Sixteen M5 x 40 screws, class 12.9, fasten a robot's link to its joint reducer. They stand on a 100 mm circle, the first on the link's axis, and each pulls about 9.5 kN. The heads are 8.5 mm across, and would crush the link's wall, which is soft 6063-T6 aluminium. Something has to spread their load. It lies flat on that wall inside the link and must go in through a round 118 mm hole opposite, leaving a 32 mm service port at the centre open. Below it the screws pass 26 mm of other parts, and then need between 8 and 12 mm of thread. Each robot has two such joints, which makes 2,400 a year.

Under a bare head the pressure would be 9,500 / 33 mm² = 288 MPa, too much for 6063-T6 but acceptable on S355 steel. One ring under all sixteen heads is quicker to place than sixteen washers, and cannot turn with the screws.

The screw length allows 2 to 6 mm of thickness. I choose 4 mm: with the load spreading at 30°, each head then presses on a circle of 13.1 mm, and the aluminium sees about 85 MPa. The thread is still engaged for 10 mm.

The rim is 114 mm, so the ring drops through the 118 mm hole, and the 86 mm bore leaves the port free. The holes are 5.5 mm, with about 4 mm of steel on either side. The ring is laser cut, tumbled and zinc plated.

CAD program (CadQuery, mm):

```python
"""Clamp ring. It spreads the output screws' 9.5 kN each over the arm's soft wall, to 85 MPa.."""

import cadquery as cq

CLEAR = {3: 3.4, 4: 4.5, 5: 5.5, 6: 6.6, 8: 9, 16: 17.5}
RED_OUT_PCD = 100
RED_OUT_SCREWS = 16
CLAMP_RING = (86, 114, 4)  # steel, under the heads of the output screws: bore, rim, thickness

inner, outer, thickness = CLAMP_RING
clamp_ring = (
    cq.Workplane("XY")
    .circle(outer / 2)
    .circle(inner / 2)
    .extrude(thickness)
    .faces(">Z")
    .workplane(origin=(0, 0, thickness))
    .polarArray(RED_OUT_PCD / 2, 0, 360, RED_OUT_SCREWS)
    .hole(CLEAR[5])
)

result = clamp_ring
```
